A push solenoid drives a punch through a yoke under it. Design the link between the two.

Heights are from the yoke's top face with the punch raised, on the common axis. The yoke has an M5 thread right through its 15 of height. The solenoid's plunger ends in an M5 stud that points down: its tip is at 17 and its collar at 36.

The link pushes with up to 100 N and is drawn back by a spring of 12 N, twice a second while marking. Solenoids vary, so the fitter must be able to set the punch's height by a millimetre or so, and lock it. The nearest fixed plate is 17 from the axis. Yearly need: 25.

The link has one thread for each neighbour, and the upper one doubles as the height setting.

It is turned from stainless steel 303. Below, an M5 stud 9 long screws into the yoke until the shoulder bears on its face, so the 100 N push goes through the shoulder and not through the thread. The body is 9 across and 27 long, far inside the free radius of 17.

From the top an M5 hole goes 12 deep. The plunger's stud enters by 10, so it can go 2 further in, or be backed out a little. Turning it sets the punch's height, and a thin nut on the stud locks against the top face. Between that face and the plunger's collar 9 is free for nut and spanner.

Round the M5 hole a wall of 2 remains, 44 mm², which carries 100 N at 2.3 MPa.

Two flats 8 across, the size of the thin nut, let a spanner hold the body. Were it round and smooth all the way, its shoulder couldn't be drawn tight on the yoke, and backing off the nut or the plunger could unscrew the link as well. The flats run from 5 to 11 above the yoke, where the body is solid: the M5 hole ends 4 higher.

The part in build123d (millimetres):

```python
"""Punch rod. The yoke's top face, the brief's zero, is at z = 365."""

from build123d import *

DOWN = (0, 0, -1)
LOW = (Align.CENTER, Align.CENTER, Align.MIN)
CUT = Mode.SUBTRACT


def facing(point, way, along=None):
    return Location(Plane(point, x_dir=along, z_dir=way))


PITCH = {2.5: 0.45, 3: 0.5, 4: 0.7, 5: 0.8, 6: 1, 8: 1.25, 12: 1.75}
YOKE_TOP = 365
PUNCH_ROD_TOP = 392
FLATS, FLATS_Z = 8, (YOKE_TOP + 5, YOKE_TOP + 11)  # for a spanner, where the body is solid


def boss(d, points, way, height, mode=Mode.ADD):
    with Locations(*[facing(point, way) for point in points]):
        Cylinder(d / 2, height, align=LOW, mode=mode)


def hole(d, points, way, depth, lead=0):
    """Holes from the points along way, with a lead-in chamfer."""
    boss(d, points, way, depth, CUT)
    if lead:
        with Locations(*[facing(point, way) for point in points]):
            Cone(d / 2 + lead, d / 2, lead, align=LOW, mode=CUT)


def spin(profile):
    """Revolves (r, z) corners about z."""
    with BuildSketch(Plane.XZ) as section:
        Polygon(*profile, align=None)
    revolve(section.sketch, Axis.Z)


def stud(d, length, z=0):
    """The corners of a threaded stud under a shoulder at z, with its relief and chamfer."""
    p = PITCH[d]
    root = d / 2 - 0.7 * p
    return [(0, z - length), (root, z - length), (d / 2, z - length + 0.7 * p), (d / 2, z - 2 * p), (root, z - 2 * p), (root, z)]


with BuildPart() as rod:
    spin([*stud(5, 9, YOKE_TOP), (4.5, YOKE_TOP), (4.5, PUNCH_ROD_TOP), (0, PUNCH_ROD_TOP)])
    hole(5, [(0, 0, PUNCH_ROD_TOP)], DOWN, 12)
    with Locations(*[(x, 0, FLATS_Z[0]) for x in (-FLATS, FLATS)]):
        Box(FLATS, 2 * FLATS, FLATS_Z[1] - FLATS_Z[0], align=LOW, mode=CUT)

result = rod.part
```
